- Joint pin between the two bones of a prosthetic finger. Datum: the floor of its head recess, measured inward.
- Recess: 7.4 × 6.0 mm, 1.4 deep, in one cheek of a fork. Its long side is parallel to the bore's flats, and its middle lies 0.4 off the bore's axis, toward the back of the finger.
- Fork bore: 6.2 mm with flats 5.0 apart, from 0 to 10.4; fully round from there to the far cheek's face at 12.2.
- Between the cheeks, from 1.9 to 8.9, turns a tongue 6.4 wide with a 6.4 mm round bore.
- Load: 290 N across the pin, along the finger and parallel to the flats, when a straight finger is knocked back. None along the pin.
- Must hold itself in, without glue or loose parts, and pass through 80° of joint movement many times a day.
- 250 a year.

A latch needs nearly 9 mm to flex safely, and the whole fork is only 13.6 mm wide. So latch and joint share the same length, one above the other. The lower part is a solid core with round sides, 2.8 mm high and up to 6 mm wide, and carries the load: 145 N × 3.2 mm / 12.6 mm³ = 37 MPa, against about 45 for printed PLA.

Above it, across a 0.8 mm slit, lies a latch 1.2 mm thick, 3.4 wide and 8.8 long. Being narrow, it clears the tongue's bore. It catches by 0.5 mm where the fork's bore turns round, with 1.2 % strain going in.

The pin is printed solid on its lower flat, with the head flush to it, so core and latch bend along the layers. The slit needs a strip of support under the whole latch, pushed out sideways with a blade. The head stands 0.4 mm out of its recess, with chamfered edges.

CAD program (build123d, mm):

```python
"""Finger pin. Along Y: the head stands on y = 0, the floor of its recess, and inward is -Y. The joint turns on the solid core; the latch is narrower and doesn't touch the tongue's bore."""

from build123d import *

SNUG = 0.2  # on a push fit
LEAD = 0.4  # lead-in chamfers
BARB_LONG = 1.6
BARB_LAND = 0.3
END_PLAY = 0.2
POCKET = 1.4  # depth of the head pockets
COUNTERBORE = BARB_LONG + END_PLAY
FINGER_PIN_D, FINGER_PIN_FLATS = 6, 4.8  # the round sides face the load and the slit lies along the finger
FINGER_HEAD_WIDE, FINGER_HEAD_LONG = 5.6, 7
LATCH, LATCH_WIDE, LATCH_LONG, LATCH_GAP = 1.2, 3.4, 8.8, 0.8  # its square-backed barb catches by 0.5 and holds 40 N; it is strained under 1.2 % going in
FINGER = 13.6
FINGER_GRIP = FINGER - POCKET - COUNTERBORE


def finger_head(play=0.0):
    """The outline of a finger pin's head, flush with the flat on which the pin is printed."""
    with BuildSketch() as head, Locations((0, (FINGER_HEAD_WIDE - FINGER_PIN_FLATS) / 2)):
        RectangleRounded(FINGER_HEAD_LONG + play, FINGER_HEAD_WIDE + play, 0.6)
    return head.sketch


top, shoulder = FINGER_PIN_FLATS / 2, -FINGER_GRIP - END_PLAY
root, end, core = shoulder + LATCH_LONG, shoulder - BARB_LONG, top - LATCH - LATCH_GAP
with BuildPart() as pin:
    with BuildSketch(Plane.XZ):
        Circle(FINGER_PIN_D / 2)
    extrude(amount=-end)
    chamfer(pin.edges().sort_by(Axis.Y)[0], LEAD)
    # side view: both flats, the square-backed barb, and the slit with its round root
    with BuildSketch(Plane.YZ):
        Polygon((0, -top), (0, top), (shoulder, top), (shoulder, FINGER_PIN_D / 2), (shoulder - BARB_LAND, FINGER_PIN_D / 2), (end, top - SNUG), (end, -top), align=None)
        with Locations((end, core + LATCH_GAP / 2)):
            SlotOverall(2 * (root - end), LATCH_GAP, mode=Mode.SUBTRACT)
    extrude(amount=FINGER_PIN_D, both=True, mode=Mode.INTERSECT)
    # the latch's flanks
    with BuildSketch(Plane.XY.offset(core)), Locations([(s * (LATCH_WIDE + FINGER_PIN_D) / 2, end) for s in (1, -1)]):
        RectangleRounded(FINGER_PIN_D, 2 * (root - end), LEAD)
    extrude(amount=FINGER_PIN_D, mode=Mode.SUBTRACT)
    extrude(Plane.XZ * finger_head(), amount=-POCKET - LEAD)
    chamfer(pin.edges().group_by(Axis.Y)[-1], LEAD)

result = pin.part
```
